Two breaker toggles must swing as one under a steel yoke. The connecting piece sits between them. Heights are radial distances from the toggle axis, in mm.

- Toggle levers: two, 17.8 apart between centres, each 10 wide, 2.4 thick and ending at height 11.6.
- Yoke: a channel 29 long and 5.0 wide inside. Its roof is at 12.8 and its sides reach down to 9.7. Its end arms leave 35.9 between them.
- Breaker case: keep at least 8 from the axis throughout the swing of about 80°.
- Load: 13.5 N on each lever, in both directions; up to 250 N on one if its pole jams and the drive is forced by hand.
- Assembly: the piece goes onto the levers first, then the yoke covers it. It must not come loose afterwards.
- It must insulate the yoke from the poles.

Plan for 100,000 a year.

The yoke already covers this piece, so it needs no screws or snaps. I make a drafted nylon bar 33 mm long and 4.8 mm wide, spanning heights 9.2 to 12.7. That leaves 0.1 mm on each side and 0.1 mm below the yoke's roof, so the bar is trapped with little lost motion.

Two pockets, 10.3 x 2.5 mm, fit over the levers. They are 2.4 mm deep, and their floors rest at the levers' ends. About 1.15 mm of nylon remains on each side, backed by the steel channel along most of its height. Each lever's load therefore goes almost straight into the yoke, and even 250 N on a 10 x 2.4 mm face is only about 10 MPa.

A third pocket cores the solid middle. Everything opens downward, so the mould needs no slide. Chamfers on the top edges help the yoke go on. Glass-filled PA6 V0 gives stiffness, insulation and flame resistance.

The model, in build123d:

```python
"""Tie bar."""

from build123d import *

DRAFT = 0.75  # of moulded walls
CUT = Mode.SUBTRACT
POLE = 17.8
DRUM_W = 10
LEVER_T = 2.4
LEVER_R = 11.6
YOKE_T = 1.2
YOKE_TOP = 14
YOKE_GAP = 5
TIE_L, TIE_LOW = 33, 9.2

with BuildPart() as bar:
    with BuildSketch(Plane.XY.offset(TIE_LOW)):
        Rectangle(TIE_L, YOKE_GAP - 0.2)
    extrude(amount=YOKE_TOP - YOKE_T - 0.1 - TIE_LOW, taper=DRAFT)
    chamfer(bar.edges().group_by(Axis.Z)[-1], 0.5)
    with BuildSketch(Plane.XY.offset(TIE_LOW)):
        with GridLocations(POLE, 0, 2, 1):
            Rectangle(DRUM_W + 0.3, LEVER_T + 0.1)
        Rectangle(POLE - DRUM_W - 2.8, LEVER_T)
    extrude(amount=LEVER_R - TIE_LOW, mode=CUT)

result = bar.part
```
